- Drives the output gear of a small servo. It spins on a fixed, hardened 2 mm pin, in grease.
- Datum: the pin's axis, z 0 at the face it rests on, which is the end of another, faster pinion.
- Output gear: brass, 34 teeth, module 0.5, 25 degrees, shift -0.25, 11 mm away, z 0.2 to 4.5. Ratio 3.4:1; 1.52 N m there at stall.
- It carries a brass wheel 2 mm thick, underside at z 5.0, which brings in 0.48 N m.
- A neighbouring gear's rim comes within 1.6 mm of the axis. Its top is at z -0.3, and it can rise by 0.25.
- A fixed bush face at z 7.25 limits the stack.
- 100,000 a year.

Every tooth here meets the output gear 3.4 times for each meeting of a wheel tooth, at 179 N in a stall. So the pinion is the hard partner: 16MnCr5, turned, reamed, hobbed and case-hardened.

It has ten teeth. A shift of +0.25 keeps them free of undercut and leaves 1 mm of steel between root and bore. The bore is 2.02 mm, to run on the pin.

The top 2 mm of the teeth are turned down from 6.25 to 5.5 mm. This stub enters a matching hole in the wheel, so the teeth pass the torque on.

At the bottom a collar 2.9 mm across and 0.2 high takes the thrust. It fits beside the neighbour's rim and lifts the teeth 0.5 mm above it. Without it only 0.05 mm would remain when that gear rises. The whole length is 7 mm, which leaves 0.25 mm of end play.

CAD program (build123d, mm):

```python
"""Third pinion, drawn upside down: z = 0 is the end of its stub, at z 7 in the brief, and the thrust collar is on top."""

from math import acos, cos, pi, radians, sin, tan
from build123d import *

STAGES = [(0.3, 9, 54), (0.3, 12, 49), (0.4, 10, 36), (0.5, 10, 34)]
FORMS = [(20, 0.45, -0.45), (20, 0.35, -0.18), (25, 0.15, -0.15), (25, 0.25, -0.25)]
BACKLASH = [(0, 0.09), (0.04, 0.04), (0.03, 0.05), (0.02, 0.03)]  # off pinion and wheel: 0.6 degrees at the horn, 0.9 with the play of the pins
LARGEST_TIP = 17.6  # the output gear is topped to clear the case
PIN_BORE = (2.03, 2.03, 2.02)
BORE_CHAMFER = 0.1
SEAT_T, PINION_L, STUB_D = (0.8, 1.5, 2), (1.9, 2.75, 4.8), (3.9, 4.3, 5.5)
STUB_RELIEF_D = 2.1  # brass pinion 1 runs clear of its pin where the wheel squeezes it
COLLAR_D, COLLAR_H = 2.9, 0.2  # thrust collar under pinion 3
ON_FLOOR = (Align.CENTER, Align.CENTER, Align.MIN)


def tip_diameter(form):
    module, teeth, shift, *_ = form
    return min(module * (teeth + 2 + 2 * shift), LARGEST_TIP)


def pinion_form(stage):
    """Module, teeth, shift, pressure angle and backlash."""
    return STAGES[stage][0], STAGES[stage][1], FORMS[stage][1], FORMS[stage][0], BACKLASH[stage][0]


def gear_outline(form, thinner=0, tip_d=None, root_d=None):
    """Involute spur gear with a tooth on +X. The root fillets that the hob leaves aren't drawn"""
    module, teeth, shift, pressure_angle, backlash = form
    pitch_r, alpha = module * teeth / 2, radians(pressure_angle)
    base_r = pitch_r * cos(alpha)
    tip_r = (tip_d or tip_diameter(form)) / 2
    root_r = root_d / 2 if root_d else pitch_r + module * (shift - 1.25)
    foot_r = max(base_r, root_r)
    thickness = module * (pi / 2 + 2 * shift * tan(alpha)) - backlash - thinner

    def flank(r, centre, side):
        roll = acos(min(base_r / r, 1))
        turn = centre + side * (thickness / (2 * pitch_r) + tan(alpha) - alpha - tan(roll) + roll)
        return Vector(r * cos(turn), r * sin(turn))

    radii = [foot_r + (tip_r - foot_r) * (k / 4) ** 1.5 for k in range(5)]
    edges, step = [], 2 * pi / teeth
    for centre in (k * step for k in range(teeth)):
        for side in (-1, 1):
            edges.append(Edge.make_spline([flank(r, centre, side) for r in radii]))
            if root_r < foot_r:
                edges.append(Edge.make_line(flank(root_r, centre, side), flank(foot_r, centre, side)))
        edges.append(Edge.make_three_point_arc(flank(tip_r, centre, -1), flank(tip_r, centre, 0), flank(tip_r, centre, 1)))
        edges.append(Edge.make_three_point_arc(flank(root_r, centre, 1), flank(root_r, centre + step / 2, 0), flank(root_r, centre + step, -1)))
    return Face(Wire(edges))


def pinion_outline(stage, **sizes):
    return gear_outline(pinion_form(stage), **sizes)


gear = 2

teeth, stub_r = pinion_outline(gear + 1), STUB_D[gear] / 2
with BuildPart() as pinion:
    with BuildSketch():
        add(teeth)
    extrude(amount=SEAT_T[gear] + PINION_L[gear])
    with BuildSketch(Plane.XZ):
        Polygon((stub_r - 0.15, 0), (stub_r + 1, 0), (stub_r + 1, SEAT_T[gear]), (stub_r, SEAT_T[gear]), (stub_r, 0.3), align=None)
    revolve(axis=Axis.Z, mode=Mode.SUBTRACT)
    if gear == 2:
        with Locations((0, 0, SEAT_T[gear] + PINION_L[gear])):
            Cylinder(COLLAR_D / 2, COLLAR_H, align=ON_FLOOR)
    Hole(PIN_BORE[gear] / 2)
    chamfer([e for e in pinion.edges().filter_by(GeomType.CIRCLE) if abs(e.radius - PIN_BORE[gear] / 2) < 1e-3], BORE_CHAMFER)
    if gear == 0:
        Cylinder(STUB_RELIEF_D / 2, SEAT_T[gear], align=ON_FLOOR, mode=Mode.SUBTRACT)

result = pinion.part
```
